- Rigid front half of a toy animal's head, under a soft skin. It carries face, forehead button and mouth sensor.
- Datum: split plane through the neck's axis, mid-plane, and top of the chassis deck. Places are (ahead, height), in mm.
- Deck: 3 mm thick, in a left and a right half that close round the finished head's neck, with a 24.2 mm hole round the neck's axis and a notch in front, 5.2 mm wide and 2.1 mm deep. Eight 1.1 mm wires pass through.
- Rear half: four 2.3 × 10 mm screws from behind, at ±17 mm, height 73, and ±33 mm, height 38.
- Nose stem: oval, 7.6 × 4.4 mm, height 44, ending 52 mm ahead.
- Eyes: flat backs through (21, 51), ±25 mm across, turned 50° outward from straight ahead and 20° upward, with two 2.8 mm pegs each.
- Button base: 30 × 13.6 × 1.2 mm, top at (17.6, 74.9), leaning 30° forward.
- Reed switch: 2.2 × 14 mm, height 28, pointing forward, near the muzzle.
- Load: 70 N at the nose, 65 mm ahead, forward or sideways.
- 100,000 a year.

Everything here should come out of a mould that opens along one line, toward the split. So the ABS shell only narrows going forward, and the slanted eye pegs enter windows cut along the pull. Two small ribs beside the button base stand on the sloping platform. With a square back, each would trap a wedge of the mould behind it, 1.2 mm high and 2.1 mm long. So each rib's top runs back to the platform along the pull, with 1° of draft. Walls are 1.5 mm. The floor is 2.6 mm, since it carries the head on the neck.

The neck is half a tube, 24 mm outside and 20.4 mm inside, with a flange above and below the deck. The two halves of the deck close between these flanges, so no screw is needed there.

The nose's socket stands out of the front as a tube with 1.3 mm walls and gives the stem 6.5 mm of cemented length. Four bosses with 4.6 mm spigots find the rear half. A rib with a half-round trough along its top guides the reed switch.

The weak spot is the 5 mm key that stops the head turning. A sideways pull gives 70 N × 65 mm = 4.6 N m. The key stands out 2 mm, which is all that the deck's 2.1 mm notch takes, so it bears 350 N on about 6.5 mm² of contact. That is near 54 MPa, more than ABS should carry, and this part alone can't cure it: the deck couldn't close round a longer key. With a notch 4.1 mm deep and a key that stands out 4 mm, the same pull would put 330 N on about 12.5 mm², or 26 MPa. That changes both parts and the brief, so the lead engineer must decide on it before either part is made. Until then the key remains overloaded.

The model, in FreeCAD:

```python
"""Front core, with X to the animal's left, Y up and Z ahead from the split. Y counts from 80 mm below the top of the deck.

The forms of the face and the places of eyes, nose and button are given in the head's axes: X to the tail, with the split at -15, Y up as here, and Z to the left.
"""

import math
import FreeCAD as App
import Part
from FreeCAD import Vector

SKIN, STRETCH = 2, 0.4  # the skins are drawn as moulded, that much smaller all round than their cores
CORE = SKIN - STRETCH
WALL = 1.8
THIN = 1.5
DRAFT = 1
PLAY = 0.1
GAP = 0.3
LEAD_IN = 0.4
PILOT_D = 1.8
BOSS_D = 5
SPIGOT_H = 1.2
SPIGOT_D = 4.6
FAR = 70  # beyond any wall
X_AXIS, Y_AXIS, Z_AXIS = Vector(1, 0, 0), Vector(0, 1, 0), Vector(0, 0, 1)
SKULL = ((-18.5, 131.5, 0), (43.5, 37.5, 43), 6)
BROW = ((-37, 146.5, 0), (16.5, 19.5, 29), 14)
JOWL = ((-36.5, 102.5, 0), (41, 29, 47.5), 25)
TEMPLE = ((-11, 116, 25), (27.5, 29.5, 21), 20, 20)
BRIDGE = [(-44, 153.5, 0, 7.5), (-55.5, 139, 0, 7), (-62, 128, 0, 8.5)]
CHEEK = [(-61, 111, 19, 13), (-54, 106, 29, 15), (-41, 100, 34, 16), (-26, 99, 34, 16.5), (-12, 108, 28, 16)]
CHEEKBONE = [(-65, 116.5, 19, 6.5), (-59.5, 113.5, 29, 8), (-50, 109, 37.5, 8.5), (-37, 104.5, 42, 8.5), (-24, 104.5, 42.5, 8), (-13, 112, 40, 6.5)]
EYE_YAW, EYE_RISE = 40, 20
EYE = App.Placement(Vector(-36, 131, 25), App.Rotation(Y_AXIS, -EYE_YAW) * App.Rotation(X_AXIS, -EYE_RISE))
EYE_PEGS = [(-11, 3), (9, 1)]
PEG_D = 3
NOSE_Y, NOSE_OVAL, NOSE_STEM = 124, (7.6, 4.4), (-80.5, -67)  # an oval stem, cemented in a socket of the front core
NOSE_SOCKET_WALL, NOSE_SOCKET_END = 1.3, -73.5
DECK = 80
DECK_T = 3
SPLIT = -15
FRONT = App.Placement(Vector(SPLIT, 0, 0), App.Rotation(Y_AXIS, -90))
CORE_END = (-1, 53, 110)  # the way from the split, how far, and the height of the end
CORE_FLOOR, FLOOR_T, CHEEK_SHELF = 84, 2.6, 108  # the floor is thicker than the walls, since it carries the head on the neck
NECK_D, NECK_FLANGE_D, NECK_KEY = 24, 30, 5
HEAD_SCREWS = [(side * x, y) for x, y in ((17, 153), (33, 118)) for side in (1, -1)]
BASE_T = 1.2
BUTTON = App.Placement(Vector(-32.6, 154.9, 0), App.Rotation(Z_AXIS, 30) * App.Rotation(X_AXIS, -90) * App.Rotation(Z_AXIS, 90))  # the forehead's platform, with Z outward and X across
BUTTON_HOLE_Y = 159  # for its wires
BUTTON_BOARD = [(-14.7, -1.5), (-10, -6.5), (10, -6.5), (14.7, -1.5), (14.7, 1.5), (10, 6.5), (-10, 6.5), (-14.7, 1.5)]  # its cut corners clear the eyes' rims
REED, REED_Y, REED_LEAD = (2.2, 14), 108, 3  # it points at the mouth, so the magnet in a toy carrot works it however the carrot is turned


def egg(centre, radii, pitch=0, yaw=0):
    axes = App.Rotation(Y_AXIS, yaw) * App.Rotation(Z_AXIS, -pitch)
    (cx, cy, cz), (a, b, c) = centre, radii
    (ax, ay, az), (bx, by, bz), (gx, gy, gz) = (axes.multVec(axis) * (1 / r) for axis, r in zip((X_AXIS, Y_AXIS, Z_AXIS), radii))

    def outside(x, y, z):
        x, y, z = x - cx, y - cy, z - cz
        u, v, w = x * ax + y * ay + z * az, x * bx + y * by + z * bz, x * gx + y * gy + z * gz
        size = math.hypot(u, v, w)
        return size * (size - 1) / math.hypot(u / a, v / b, w / c) if size > 0.01 else -min(radii)
    return outside


def faired(rows, steps):
    """The rows of numbers, with a smooth run of steps from each to the next."""
    ends = [[2 * a - b for a, b in zip(rows[0], rows[1])], *rows, [2 * a - b for a, b in zip(rows[-1], rows[-2])]]
    return [[b + t / 2 * (c - a + t * (2 * a - 5 * b + 4 * c - d + t * (3 * (b - c) + d - a))) for a, b, c, d in zip(*ends[k:k + 4])]
            for k in range(len(rows) - 1) for t in (i / steps for i in range(steps))] + [list(rows[-1])]


def rope(beads):
    row = [(bead[:3], bead[3]) for bead in faired(beads, 8)]

    def outside(*point):
        gaps = [math.dist(point, centre) - radius for centre, radius in row]
        k = min(max(gaps.index(min(gaps)), 1), len(gaps) - 2)
        a, b, c = gaps[k - 1:k + 2]
        bow = a - 2 * b + c
        return b - (a - c) ** 2 / (8 * bow) if abs(a - c) < 2 * bow else min(a, b, c)
    return outside


def blended(first, *others):
    """The first form with the others, each (radius, form), run into it; a negative radius keeps only what lies in both."""
    def outside(*point):
        a = first(*point)
        for radius, form in others:
            b = form(*point)
            fill = max(1 - abs((a - b) / radius), 0) ** 2 * radius / 4
            a = (min(a, b) if radius > 0 else max(a, b)) - fill
        return a
    return outside


def paired(form):
    return lambda x, y, z: form(x, y, math.hypot(z, 0.8))


def sunk(form, depth):
    return lambda *point: form(*point) + depth


def reach(form, start, way):
    """How far it is from a point inside the form to its surface."""
    gap = lambda t: form(start[0] + way[0] * t, start[1] + way[1] * t, start[2] + way[2] * t)
    near, inner = 0, gap(0)
    while (outer := gap(far := near + max(-inner, 1))) < 0:
        near, inner = far, outer
    for _ in range(5):
        t = near - inner * (far - near) / (outer - inner)
        if abs(miss := gap(t)) < 0.002:
            break
        near, inner, far, outer = (t, miss, far, outer) if miss < 0 else (near, inner, t, miss)
    return t


def spline(points, start, end, pace):
    """A smooth line through evenly paced points, with its way per step given at both ends."""
    last = len(points) - 1
    poles = [points[0], points[0] + start * (1 / 3), *points[1:-1], points[-1] - end * (1 / 3), points[-1]]
    for _ in range(30):  # settles the inner poles, so that the line meets every point
        for j in range(2, last + 1):
            a, b = 3 if j == 2 else 2, 3 if j == last else 2
            poles[j] = (points[j - 1] * 12 - poles[j - 1] * a - poles[j + 1] * b) * (1 / (12 - a - b))
    curve = Part.BSplineCurve()
    curve.buildFromPolesMultsKnots(poles, [4] + [1] * (last - 1) + [4], [float(pace * i) for i in range(last + 1)], False, 3)
    return curve.toShape()


def ring(points):
    """A smooth closed line in two halves of unlike pace, whose ends keep a loft from twisting."""
    count, half = len(points), len(points) // 2
    at = lambda k: points[k % count]
    way = lambda k: ((at(k + 1) - at(k - 1)) * 8 - (at(k + 2) - at(k - 2))) * (1 / 12)
    return Part.Wire([spline([at(k + i) for i in range(half + 1)], way(k), way(k + half), pace) for k, pace in ((0, 1), (half, 2))])


def loss(height, draft=DRAFT):
    return abs(height) * math.tan(math.radians(draft))


def slab(bounds, z0, z1, grow=0, draft=DRAFT / 2):
    """A rectangle from z0, where it is larger by grow, narrowing by its draft to z1."""
    x0, x1, y0, y1 = bounds
    (low, a), (high, b) = sorted([(z0, grow), (z1, grow - loss(z1 - z0, draft))])
    wedge = Part.makeWedge(x0 - a, low, -y1 - a, -y1 - b, x0 - b, x1 + a, high, -y0 + a, -y0 + b, x1 + b)
    return wedge.rotated(Vector(0, 0, 0), X_AXIS, 90)  # a wedge narrows along Y


def centred(width, height, x=0, y=0):
    return x - width / 2, x + width / 2, y - height / 2, y + height / 2


def post(at, root, tip, d, draft=DRAFT / 2):
    """A boss or a cored hole along Z that has the diameter d at its tip."""
    base, way = Vector(at[0], at[1], root), Vector(0, 0, tip - root)
    if draft:
        return Part.makeCone(d / 2 + loss(tip - root, draft), d / 2, abs(tip - root), base, way)
    return Part.makeCylinder(d / 2, abs(tip - root), base, way)


def bore(at, z0, z1, d):
    return post(at, z0, z1, d, 0)


def pilot(at, mouth, end):
    """The cored hole for a tapping screw, which narrows from its mouth."""
    return post(at, mouth - 0.5, end, PILOT_D + 0.05 - 2 * loss(end - mouth, DRAFT / 2))


def spigot(at, root, tip, d, draft=0):
    """A peg or pilot with a chamfered tip."""
    return post(at, root, tip, d, draft).common(post(at, root, tip, d - 2 * LEAD_IN, 45)).Solids[0]


FACE = paired(blended(egg(*SKULL), (8, egg(*BROW)), (10, egg(*JOWL)), (10, egg(*TEMPLE)), (5, rope(BRIDGE)), (4, rope(CHEEK)), (4, rope(CHEEKBONE))))


def nose_oval(front, back, grow, draft):
    """An oval between two places along X, larger by grow in front and narrowing backward by its draft."""
    wires = []
    for x in (front, back):
        major, minor = (size / 2 + grow - (x - front) * math.tan(math.radians(draft)) for size in NOSE_OVAL)
        wires.append(Part.Wire([Part.Ellipse(Vector(0, NOSE_Y, SPLIT - x), major, minor).toShape()]))
    return Part.makeLoft(wires, True)


def nose_stem(grow=0, more=0):
    return nose_oval(NOSE_STEM[0], NOSE_STEM[1] + more, grow, DRAFT / 2)


def nose_socket(grow=0):
    return nose_oval(NOSE_SOCKET_END - grow, NOSE_STEM[1] + 5, NOSE_SOCKET_WALL + grow, -DRAFT)


def core_form(depth, spokes=48):
    """Half of the head, that deep under the skin, as sections that only shrink from the split on."""
    way, length, level = CORE_END
    form, length = sunk(FACE, CORE + depth), length - depth
    radii, sections, last = [FAR] * spokes, [], 0
    turns = [2 * math.pi * i / spokes for i in range(spokes)]
    rays = [Vector(math.sin(turn), -math.cos(turn), 0) for turn in turns]
    for k in range(15):
        z = length * math.sin(k / 14 * 1.25) / math.sin(1.25) - (depth > 0 and k == 0)
        radii = [min(r - loss(z - last, 3 * DRAFT), reach(form, (SPLIT + way * z, level, 0), (0, ray.y, ray.x))) for r, ray in zip(radii, rays)]
        sections.append(ring([Vector(0, level, z) + ray * r for r, ray in zip(radii, rays)]))
        last = z
    return Part.makeLoft(sections, True, False, False, 8)


def core_trims(depth):
    """The flats under the core and for the eyes and the button."""
    under = slab((-60, 60, 50, CORE_FLOOR), FAR, -FAR, depth * FLOOR_T / THIN + loss(FAR), draft=DRAFT)
    above = slab((-60, 60, CHEEK_SHELF, 200), FAR, -FAR, depth + loss(FAR), draft=DRAFT)
    seat = slab(centred(150, 150), -depth, 50, draft=0).transformed((FRONT.inverse() * EYE).toMatrix()).common(above).Solids[0]
    platform = slab(centred(90, 90), -depth - BASE_T, 30, draft=0).transformed((FRONT.inverse() * BUTTON).toMatrix())
    return [under, seat, seat.mirror(Vector(0, 0, 0), X_AXIS), platform]


def core_body(depth):
    form = core_form(depth)
    for trim in core_trims(depth):
        form = form.cut(trim)
    return form


def neck_half():
    """Half of the neck, with a flange over the chassis deck and one under it."""
    r, flange, top, under = NECK_D / 2, NECK_FLANGE_D / 2, DECK + PLAY / 2, DECK - DECK_T - GAP
    outline = [(0, CORE_FLOOR + 1.2), (r, CORE_FLOOR + 1.2), (r, top + 2.2), (flange, top + 1.8), (flange, top + 0.15), (r, top), (r, under), (flange, under - 0.15), (flange, under - 2), (0, under - 2.8)]
    profile = Part.Face(Part.makePolygon([Vector(x, y, 0) for x, y in outline + outline[:1]]))
    return profile.revolve(Vector(0, 0, 0), Vector(0, -1, 0), 180)


def neck_bore(grow=0):
    return Part.makeCylinder(NECK_D / 2 - (WALL - grow), CORE_FLOOR + 4 - (DECK - 10), Vector(0, DECK - 10, 0), Y_AXIS)


def peg_window(at, side):
    """A window along the mould's pull that takes a slanted peg of the eye on that side."""
    seat = FRONT.inverse() * EYE
    middle, out = seat.multVec(Vector(at[0], at[1], -THIN / 2)), seat.Rotation.multVec(Z_AXIS)
    length = PEG_D * out.z + THIN * math.hypot(out.x, out.y) + PLAY
    window = Part.makeBox(length, PEG_D, 10, Vector(-length / 2, -PEG_D / 2, -5))
    window = window.makeFillet(0.4, [e for e in window.Edges if e.BoundBox.ZLength > 9]).Solids[0]
    turn = App.Rotation(Z_AXIS, math.degrees(math.atan2(out.y, side * out.x)))
    return window.transformed(App.Placement(Vector(side * middle.x, middle.y, middle.z), turn).toMatrix())


def button_rib(x):
    """A rib beside the button's base, whose top runs back along the mould's pull to the platform, which slopes 30 degrees."""
    root = -BASE_T - 0.5
    back = -3.5 + root / math.tan(math.radians(30 - DRAFT))
    corners = [(-0.5, 0), (-3.5, 0), (back, root), (-0.5, root), (-0.5, 0)]
    flank = Part.Face(Part.makePolygon([Vector(x - 0.6, y, z) for y, z in corners]))
    return flank.extrude(Vector(1.2, 0, 0)).transformed((FRONT.inverse() * BUTTON).toMatrix())


end, windows = CORE_END[1] - THIN, [peg_window(at, side) for at in EYE_PEGS for side in (1, -1)]
core = core_body(0).fuse([neck_half(), nose_socket()])
core = core.cut(core_body(THIN).cut([post(at, FAR, -2, BOSS_D + 0.4) for at in HEAD_SCREWS]))
core = core.fuse([
    slab(centred(NECK_KEY, DECK_T + 1.4, 0, DECK - DECK_T / 2), NECK_D / 2 - 1.5, NECK_D / 2 + 2, draft=0),  # as far out as the deck's notch allows
    *(button_rib(side * (max(BUTTON_BOARD)[0] + 1)) for side in (1, -1)),
    slab(centred(REED[0] + 2.4, REED[0], 0, REED_Y - REED[0] / 2), end + 0.5, end - REED_LEAD - REED[1]),
])
core = core.cut([bore((0, REED_Y), 0, end, REED[0] + PLAY), nose_stem(PLAY / 2, 6)])
core = core.fuse([spigot(at, 1, -SPIGOT_H, SPIGOT_D) for at in HEAD_SCREWS])
core = core.cut([neck_bore(), *(pilot(at, -SPIGOT_H, 11) for at in HEAD_SCREWS), bore((0, BUTTON_HOLE_Y), 0, FAR, 3.4), *windows])

result = core.removeSplitter()
Part.show(result)
```
